A fire robot drops its hoses by pulling a latch from behind a collar on the hose plug. Please design that latch; 60 a year.

Datum: the plug's axis, y up. Behind its hardened collar, 90 mm across, the plug is 77 mm. The latch slides in a slot 106.5 mm wide and 14.5 thick, closed at y 27. The slot's rear wall has a 92 mm bore for the plug. An actuator below pulls it down 32 mm with up to 6 kN. Its rod ends at y −62 in an M8 thread, 14 mm long.

At 16 bar and with hoses in tow the collar presses with 8.8 kN. Count on grit, with a friction of 0.3 on both faces. The plug must be quite free before the stroke ends, and the latch must not gouge the collar as it leaves.

Pulling it takes 2 × 0.3 × 8.8 = 5.3 kN, so the actuator has little to spare and the faces must stay smooth. The fork is milled from 420 stainless; its prongs are induction hardened and both faces ground to 14 mm, which leaves 0.5 mm in the slot.

Two prongs straddle the plug, 77.5 mm apart, and fill the slot's width at 106. They overlap the collar by about 310 mm² in all. The bar's top edge stands behind the collar's lowest 5 mm and adds 140 mm², so the pressure at rest is 19 MPa. That edge is not hardened; once it has worn, the prongs bear 28 MPa alone. The wall behind supports them from 1 mm outside the collar's rim, so the load overhangs by only some 4 mm and hardly bends them.

Square tips would leave the collar on a point and gouge it. These are cut to the collar's own 45 mm radius, centred 29 mm up. They part from its rim along two edges 15 mm long, after 29 mm of travel, with 3 in hand.

The bar below is 22 mm deep. Beside its M8 hole only 6 mm of thickness remains, and 5.3 kN bend it with about 230 MPa. That is the fork's most stressed place.

The part in CadQuery (millimetres):

```python
"""Latch fork. Its hardened prongs stand behind the plug's collar. Their tips follow the collar's rim, so that they leave it along two edges 15 long"""

import cadquery as cq

LATCH_T, LATCH_PLAY, LATCH_W, LATCH_TIP, LATCH_BAR = 14, 0.5, 106, 20, (-62, -40)
LATCH_FREE = 29
LATCH_THREAD = 8

PLUG_WAIST = 77
PLUG_COLLAR = (75, 90, 8)  # bore, outside, width
stock = 0

(low, high), inner, rim = LATCH_BAR, (PLUG_WAIST + LATCH_PLAY) / 2, PLUG_COLLAR[1] / 2
thickness = LATCH_T + 2 * stock

# the gap between the prongs, open beyond their tips
gap = (
    cq.Workplane("XY")
    .box(2 * inner, LATCH_FREE - high, thickness)
    .edges("|Z and <Y")
    .fillet(8)
    .translate((0, (high + LATCH_FREE) / 2, 0))
)
collar = cq.Workplane("XY").cylinder(thickness, rim).translate((0, LATCH_FREE, 0))

fork = (
    cq.Workplane("XY")
    .box(LATCH_W, LATCH_TIP - low, thickness)
    .edges("|Z")
    .fillet(3)
    .translate((0, (low + LATCH_TIP) / 2, 0))
    .cut(gap)
    .cut(collar)
    .faces("<Y")
    .workplane(origin=(0, low, 0))
    .hole(LATCH_THREAD, high - low)
)

result = fork
```
